This is the front half of a toy robot's head; it frames the face and carries a motion sensor. Measure from the centre of the seam with the rear half, y to the back and z up. The seam is 153 mm wide at z −22.5 and tops out at z 65.3; the rear half has a 2.4 mm deep step that starts 1 mm inside its outline.

The face panel is 128 by 88.8 mm, 2.5 mm thick, centred at z −9.8, and screws pull it backward. The sensor's dome lens has a 9.6 mm radius about y −26, z 44.2; its 21.6 mm flange is 1 mm thick and rests against a board at y −21.3, which has screw holes at x ±16. Ear discs, 33.2 mm with 36.4 mm flanges, sit half in this piece at x ±79.6, y −2, tilted up 6 degrees. A 42.6 mm button sinks 2 mm in the crown, on rails at x ±24.5, z 52 to 54. Its 1.6 mm circuit board lies below, underside at z 43.4, and needs holding by its two 14 mm wide tongues, also at x ±24.5. The body's flat deck lies at z −62.5, and its shoulders are a 47 mm cylinder along x at y 8, z −57.4. Expect a 70 N push from the front. We need 40,000 yearly.

The face is pulled backward, so it can clamp this half as well. A rebate 2.55 mm deep takes the panel flush, with 0.15 mm of play around it. Behind it a ledge about 4 mm wide and 1.55 mm thick takes the pull, and no screw shows in front.

I mould it in ABS with a 2.2 mm wall, coloured through. A tongue on the seam fits the rear half's step and keeps the edges level under a push.

The forehead slopes, so a straight bore would leave the lens in a deep pit. A funnel tilted up by 30 degrees opens the skin around it, with a 3.5 mm radius at its mouth. Behind it a thick ring ends at y −22.3, which leaves exactly the flange's 1 mm before the board; two small bosses hold that board, so the lens needs no fixing of its own. Slotted ribs under the crown guide the button and hold its board. The chin stops 0.5 mm above the deck, which leaves room for the moulding gate.

CAD program (build123d, mm):

```python
"""Helmet front."""

import functools
import math
from bisect import bisect
from itertools import accumulate
from build123d import *

WALL = 2.2
DRAFT = 0.6
CORNER = WALL / 2
GATE_ROOM = 0.5
LIP_HIGH, LIP_PLAY = 2.2, 0.1
PILOT = 2.3
BOSS_D = 5.8
SMALL_PILOT = 1.75
SMALL_BOSS = 4.6
WHEEL_R = 38
LEAN = 23
SHOULDER = 87  # from the robot's wheel axis up the body's own seam, which leans back by LEAN
HEAD_Y, HEAD_Z = 26, 175.5  # on the helmet's seam, at the height of the ears
NECK_Z = 113
BACK_TOP = 95
YOKE_R = 23.5
RIB = 1.3
CROWN_Z, HEAD_LOW = 65.3, -72
HEAD_SIDE = (76.5, -22.5, 58, 2.55)
HEAD_FRONT = (52.4, -36.5, 52, 2.58)
HEAD_BACK = (50, -18, 84, 2.45)
HEAD_FULL = {-1: 2.6, 1: 2.05}
FACE_HALF, FACE_HIGH, FACE_Z, FACE_FULL = 64, 44.4, -9.8, (3.15, 2.75)
FACE_T, LEDGE_IN, LEDGE_OUT, LEDGE_T, LEDGE_EDGE = 2.5, 4, 2, 1.9, 0.5
EAR_X = 79.6
EAR_Y = -2
EAR_TILT = 6
EAR_R = 16.6
EAR_BLEND = 3
EAR_FLANK = [(17.7, 0), (22.8, -5.3), (27.5, -15)]  # radius, depth
EAR_FLANGE, EAR_GROOVE = 1.6, (-2.9, -4.3)
LENS_Y, LENS_Z, LENS_R, FUNNEL_TILT = -26, 44.2, 9.6, 30
FUNNEL_R, FUNNEL_FLOOR, FUNNEL_FLARE, FUNNEL_BLEND = 9.4, 3.8, 32, 3.5
SENSOR_Y = -21.3
SENSOR_SCREW_X = 16
BUTTON_R = 21.3
BUTTON_TAB_Z, BUTTON_TAB_HALF, BUTTON_TRAVEL, HANGER_X = (52, 54), 16, 2, 24.5
KEY_BOARD_Z = 43.4
KEY_TAB_HALF = 7
ARM_TILT = 15
BOARD_T = 1.6
BODY = Pos(0, 0, WHEEL_R) * Rot(-LEAN, 0, 0)
HEAD = Pos(0, HEAD_Y, HEAD_Z)
AXIS = BODY * Pos(0, 0, SHOULDER) * Rot(LEAN - ARM_TILT, 0, 0)
SIDES = (1, -1)
EARS = [Pos(s * EAR_X, EAR_Y, 0) * Rot(0, s * (90 - EAR_TILT), 0) for s in SIDES]
BACKWARD = Rot(-90, 0, 0)
FRONT = -1
CUT, KEEP = Mode.SUBTRACT, Mode.INTERSECT


def tan(degrees):
    return math.tan(math.radians(degrees))


def rod(d, start, end, draft=DRAFT):
    """A round boss or hole, d across at start, that widens toward end by its draft."""
    start, end = Vector(start), Vector(end)
    plane, long = Plane(start, z_dir=end - start), (end - start).length
    return Solid.make_cone(d / 2, d / 2 + long * tan(draft), long, plane) if draft else Solid.make_cylinder(d / 2, long, plane)


def slab(xs, ys, zs, along="y", draft=0):
    """A rib or pocket between these limits, which hold at the first limit along that axis; toward the second it widens by its draft."""
    spans, k = (xs, ys, zs), "xyz".index(along)
    start, end = spans[k]
    a, b = (abs(spans[(k + i) % 3][1] - spans[(k + i) % 3][0]) for i in (1, 2))
    way, across = (Vector([float(i == j % 3) for i in range(3)]) for j in (k, k + 1))
    way *= math.copysign(1, end - start)
    foot = Vector([start if i == k else sum(spans[i]) / 2 for i in range(3)])
    plane, grow = Plane(foot, x_dir=across, z_dir=across.cross(way)), abs(end - start) * tan(draft)
    return Solid.make_wedge(a, abs(end - start), b, -grow, -grow, a + grow, b + grow, Plane(plane.from_local_coords((-a / 2, 0, -b / 2)), plane.x_dir, plane.z_dir))


def around(middle, half):
    return middle - half, middle + half


def arch(centre, across, deep, full, lean=1.2):
    """Half a superellipse, shut by its chord on the seam; it leaves the seam at the angle lean, for draft."""
    centre, across, deep = Vector(centre), Vector(across), Vector(deep)
    pinch = deep.length * tan(lean) / across.length
    fine = []
    for k in range(401):
        c, s = math.cos(k * math.pi / 400), math.sin(k * math.pi / 400)
        r = (abs(c) ** full + abs(s) ** full) ** (-1 / full)
        fine.append(centre + across * (c * r * (1 - pinch * s * r)) + deep * (s * r))
    run = [0, *accumulate((q - p).length for p, q in zip(fine, fine[1:]))]
    spots = [(bisect(run, s := run[-1] * k / 16) - 1, s) for k in range(1, 16)]
    points = [fine[0], *(fine[i] + (fine[i + 1] - fine[i]) * ((s - run[i]) / (run[i + 1] - run[i])) for i, s in spots), fine[-1]]
    ways = [(deep * way - across * pinch).normalized() * (run[-1] / 16) for way in (1, -1)]
    return Wire([Edge.make_spline(points, ways, parameters=list(range(17)), scale=False), Edge.make_line(points[-1], points[0])])


def turned(*corners):
    """A body of revolution about z; a third number rounds that corner of its profile."""
    with BuildPart() as part:
        with BuildSketch(Plane.XZ) as profile:
            Polygon(*(c[:2] for c in corners), align=None)
            for r, z, *radius in corners:
                if radius:
                    fillet(profile.vertices().sort_by_distance((r, z, 0))[0], radius[0])
        revolve(axis=Axis.Z)
    return part.part


def wall_at(skin, x, z, side):
    """Where a line along the pull meets that skin."""
    return side * max(side * point.Y for point, _ in skin.find_intersection_points(Axis((x, 0, z), (0, 1, 0))))


def boss(skin, x, z, top, side, d=BOSS_D, hole=PILOT):
    """A screw boss on a shell's inside, and its pilot, cored down to the wall."""
    return rod(d, (x, top, z), (x, side * 60, z)), pilot(hole, (x, top, z), (x, wall_at(skin, x, z, side) - side * 0.3, z))


def pilot(d, mouth, floor):
    """The cored hole of a thread-forming screw, with its lead-in."""
    mouth, way = Vector(mouth), (Vector(floor) - Vector(mouth)).normalized()
    return rod(d + 0.08, mouth - way * 0.5, floor, -0.55) + rod(d + 1, mouth - way * 0.2, mouth + way * 0.6, -40)


def head_row(z, w):
    """Height, half width and depth to front and back of the helmet's section at z."""
    sizes = []
    for size, at, run_out, full in (HEAD_SIDE, HEAD_FRONT, HEAD_BACK):
        share = (1 - ((z - at) / (CROWN_Z - at)) ** full) ** (1 / full) if z > at else math.sqrt(1 - ((at - z) / run_out) ** 2)
        sizes.append((size - w) * share)
    middle = HEAD_SIDE[1]
    return z - w * (z - middle) / (CROWN_Z - middle), *sizes


def head_heights(count=26):
    """Heights at even steps up the helmet's side."""
    fine = [CROWN_Z - 0.15 - (CROWN_Z - 0.15 - HEAD_LOW) * (1 - k / 600) ** 2.5 for k in range(601)]
    rows = [head_row(z, 0) for z in fine]
    run = [0, *accumulate(math.hypot(q[0] - p[0], q[1] - p[1]) for p, q in zip(rows, rows[1:]))]
    return [fine[min(bisect(run, run[-1] * k / (count - 1)), 600)] if k else fine[0] for k in range(count)]


@functools.cache
def head_skin(side, w=0):
    rows = [head_row(z, w) for z in head_heights()]
    return Solid.make_loft([arch((0, 0, z), (half, 0, 0), (0, -front if side == FRONT else back, 0), HEAD_FULL[side], 1.2 * (HEAD_SIDE[0] / half) ** 1.3)
                            for z, half, front, back in rows])


def head_rim(w):
    """The helmet's outline on its seam."""
    rows = [head_row(z, w) for z in head_heights()]
    right, left = ([(s * half, 0, z) for z, half, *_ in rows] for s in SIDES)
    return Face(Wire([Edge.make_spline(right), Edge.make_line(right[-1], left[-1]), Edge.make_spline(left[::-1]), Edge.make_line(left[0], right[0])]))


def face_window(grow, draft):
    """The face's outline, drawn through the front of the helmet; a positive draft widens it forward."""
    sections = []
    for y in (1, -60):
        more, points = grow + (-y - 35) * tan(draft), []
        for k in range(40):
            c, s = math.cos(k * math.pi / 20), math.sin(k * math.pi / 20)
            full = FACE_FULL[s < 0]
            r = (abs(c) ** full + abs(s) ** full) ** (-1 / full)
            points.append(((FACE_HALF + more) * c * r, y, FACE_Z + (FACE_HIGH + more) * s * r))
        sections.append(Wire([Edge.make_spline(points, periodic=True, parameters=list(range(41)))]))
    return Solid.make_loft(sections, ruled=True)


def lip(rim):
    """The tongue on a front shell's seam."""
    return Solid.extrude(rim(WALL / 2 + LIP_PLAY / 2), (0, LIP_HIGH, 0)) - Solid.extrude(rim(WALL - 0.1), (0, LIP_HIGH, 0))


def rebate(rim):
    """Its room in the rear shell."""
    return Solid.extrude(rim(WALL / 2 - LIP_PLAY), (0, LIP_HIGH + 0.2, 0))


def deck_room(grow=0):
    return slab((-120, 120), (-47, 9), (-99, NECK_Z - HEAD_Z + GATE_ROOM + grow), draft=DRAFT)


def helmet_seat(side, grow=0):
    """What the body takes out of the helmet: the shoulders, and the deck in front or the top of the back behind."""
    axis, r = (HEAD.inverse() * AXIS).position, YOKE_R + 0.25 + grow
    shoulders = rod(2 * r, axis - (110, 0, 0), axis + (110, 0, 0), 0)
    if side == FRONT:
        with BuildPart() as seat:
            add([shoulders, deck_room(grow)])
            add(slab((-105, 105), (-50, 5), (-110, 0)), mode=KEEP)
            fillet(seat.edges().filter_by(Axis.X).sort_by_distance((0, axis.Y - r, axis.Z))[0], CORNER - grow)  # clears the body's rounded crease
        return [seat.part]
    back = slab((-110, 110), (-30, 80), (40, BACK_TOP + 0.85 + grow), draft=-1.2).moved(HEAD.inverse() * BODY)
    nape = slab((-40, 40), (45, 30), (-99, NECK_Z - HEAD_Z - 0.4 + grow), draft=DRAFT)  # a flat for the gate
    return [shoulders, back, nape, slab((-90, 90), (axis.Y, -9), (axis.Z - 20, axis.Z + r + 0.02), draft=DRAFT)]


def ear_seat(grow=0):
    """Bore and groove for an ear disc, and the hollow behind them. The groove clears the gate on the disc's flange."""
    r, groove, (top, floor) = EAR_R + 0.15 + grow, EAR_R + EAR_FLANGE + GATE_ROOM + grow, EAR_GROOVE
    return turned((0, 25), (r, 25), (r, top + 0.1), (groove, top + 0.05), (groove, floor - 0.12), (r - 0.8, floor - 0.17), (r - 0.8, floor - 1.5),
                  (r + 3.8, floor - 1.7), (r + 9, -18), (0, -18))


def button_hole(grow=0):
    return rod(2 * (BUTTON_R + 0.25 + grow), (0, 0, BUTTON_TAB_Z[0] - 3), (0, 0, 90), 0)


def helmet(side):
    """What the two halves of the helmet share: shell, ears and the ribs that carry the button."""
    with BuildPart() as ear:
        with BuildSketch(Plane.XZ):
            with BuildLine():
                ThreePointArc(*EAR_FLANK)
                Polyline(EAR_FLANK[-1], (0, EAR_FLANK[-1][1]), (0, 0), EAR_FLANK[0])
            make_face()
        revolve(axis=Axis.Z)
    room = head_skin(side, WALL)
    if side == FRONT:
        with BuildPart() as inside:
            add(room)
            add(face_window(LEDGE_OUT, 1) - head_skin(FRONT, WALL + LEDGE_T), mode=CUT)
            fillet(inside.edges().sort_by(SortBy.LENGTH)[-2:], LEDGE_EDGE)  # both edges of the step behind the face's ledge
        room = inside.part
    with BuildPart() as shell:
        add(head_skin(side))
        add([ear.part.moved(at) & slab((-99, 99), (0, side * 99), (-99, 99)) for at in EARS])
        fillet([e for e in shell.faces().sort_by(SortBy.AREA)[-1].edges() if abs((e @ 0.5).Z) < EAR_R and abs((e @ 0.5).Y) > EAR_R], EAR_BLEND)
        add(room, mode=CUT)
        for s in SIDES:
            hanger = slab(around(s * HANGER_X, RIB / 2), (0, side * 50), (KEY_BOARD_Z - 2.5, 80), draft=DRAFT) & head_skin(side, WALL / 2)
            add(hanger - [slab((-40, 40), (side * (BUTTON_TAB_HALF + 1), -side), (BUTTON_TAB_Z[0] - BUTTON_TRAVEL, BUTTON_TAB_Z[1] + 0.02), draft=DRAFT),
                          slab((-40, 40), (side * (KEY_TAB_HALF + 0.15), -side), (KEY_BOARD_Z, KEY_BOARD_Z + BOARD_T + 0.2), draft=DRAFT)])
        if side == FRONT:
            add(lip(head_rim) - slab((-99, 99), (-1, 5), around(0, EAR_FLANK[1][0] + 2)))
        else:
            add(rebate(head_rim), mode=CUT)
        add([ear_seat().moved(at) for at in EARS], mode=CUT)
        for cutter in helmet_seat(side):
            add(cutter, mode=CUT)
    return shell.part


def funnel(grow=0):
    """The hollow in the forehead that the lens looks out of."""
    return rod(2 * (FUNNEL_R + grow / 2), (0, 0, FUNNEL_FLOOR - grow), (0, 0, 16), FUNNEL_FLARE).moved(Pos(0, LENS_Y, LENS_Z) * Rot(90 - FUNNEL_TILT, 0, 0))


def lens_seat(grow=0):
    r = LENS_R + 0.1 + grow
    with BuildPart() as seat:
        with BuildSketch(Plane.XZ):
            with BuildLine():
                RadiusArc((0, -r), (r, 0), -r)
                Polyline((r, 0), (r + 0.2, 10), (0, 10), (0, -r))
            make_face()
        revolve(axis=Axis.Z)
    return seat.part.moved(Pos(0, LENS_Y, LENS_Z) * BACKWARD)


bosses, pilots = zip(*[boss(head_skin(FRONT, WALL), s * SENSOR_SCREW_X, LENS_Z, SENSOR_Y, FRONT, SMALL_BOSS, SMALL_PILOT) for s in SIDES])
with BuildPart() as shell:
    add(helmet(FRONT))
    add(rod(2 * LENS_R + 5.6, (0, SENSOR_Y - 1, LENS_Z + 1.2), (0, -50, LENS_Z + 1.2)) & head_skin(FRONT, WALL / 2))  # behind the funnel
    add([b & head_skin(FRONT, WALL / 2) for b in (funnel(1.8), *bosses)])
    add(face_window(0.15, 1) - head_skin(FRONT, FACE_T + 0.05), mode=CUT)
    add(face_window(-LEDGE_IN, 1), mode=CUT)
    add(funnel(), mode=CUT)
    fillet(shell.edges(Select.NEW).sort_by(SortBy.LENGTH)[-1], FUNNEL_BLEND)
    add([lens_seat(), button_hole(), *pilots], mode=CUT)

result = shell.part
```
